Under a narrow belt that carries battery cells, we need a support between its two drums. Up to eleven cells of 5.4 kg queue on it, each 174 mm long, while the belt slides beneath them.

Datum: the axis of the tail drum. The other drum's axis is 2,100 mm away and can be shifted 4 mm either way. Both drums are 60 mm across at their crowns. The belt is 76 mm wide and 2 mm thick, and returns underneath.

Two side plates stand 84 mm apart. At 300, 1,050 and 1,800 mm each has a clearance hole for an M5 screw, level with the drum axes. The support should also hold the plates parallel. Quantity: 40 a year. Dry hall.

The support must fill the space between the plates and between the belt's two runs, so a rectangular tube suits it: 84 x 58 mm with 8 mm walls, extruded in 6063-T6 and sawn to 1,980 mm.

The width of 84 mm sets the plates' distance directly. The top lies 30 mm above the drum axis, level with the crowns, so the belt runs on without a step. The tube's 16 mm corner radii leave 52 mm of it flat. The bottom is at -28 mm, 2 mm clear of the returning belt.

It reaches from 80 to 2,060 mm. At the far drum that leaves 10 mm, or 6 when the drum is shifted inward. At the tail the 174 mm cell sets the start: when its rear leaves the top of the drum, its middle is at 87 mm, 4 mm past the point where the tube's flat top begins behind its rounded end. If the tube started at 120 mm, the cell's middle would still be 33 mm short of it, and only the belt's tension would hold the cell level.

The loaded belt would rub on sharp sawn edges, so both ends are rounded to a radius of 3 mm, right round the outside.

Each side has three M5 threads straight through the 8 mm wall, which gives ten turns of thread without inserts. Eleven cells weigh 583 N, or under 100 N a screw.

The model, in CadQuery:

```python
"""Feed bed. The origin lies 1 above the tail drum's axis, midway between the plates; X runs across the belt, Y up and Z toward the other drum."""

import cadquery as cq

FEED_SPAN = 2100
FEED_DRUM = 60
FEED_W = 84
FEED_BED_BOLTS = (300, 1050, 1800)


def box_tube(section, length, end_r):
    """Hollow section (width, height, wall), from z = 0 up, with its outer end edges rounded."""
    width, height, wall = section
    bore = (
        cq.Workplane("XY")
        .rect(width - 2 * wall, height - 2 * wall)
        .extrude(length)
        .edges("|Z")
        .fillet(wall)
    )
    return (
        cq.Workplane("XY")
        .rect(width, height)
        .extrude(length)
        .edges("|Z")
        .fillet(2 * wall)
        .faces("<Z or >Z")
        .edges()
        .fillet(end_r)
        .cut(bore)
    )


FEED_BED, FEED_BED_Y = (FEED_W, FEED_DRUM - 2, 8), 1  # its top is level with the drums' crowns, and carries the belt
FEED_BED_TAP = 5  # through the wall on both sides
FEED_BED_END_R = 3  # the loaded belt slides over the ends
blank = box_tube(FEED_BED, FEED_SPAN - 120, FEED_BED_END_R).translate((0, 0, 80))  # it starts before the middle of a cell whose rear leaves the tail drum

taps = (
    cq.Workplane("YZ")
    .pushPoints([(-FEED_BED_Y, z) for z in FEED_BED_BOLTS])
    .circle(FEED_BED_TAP / 2)
    .extrude(FEED_W, both=True)
)

result = blank.cut(taps)
```
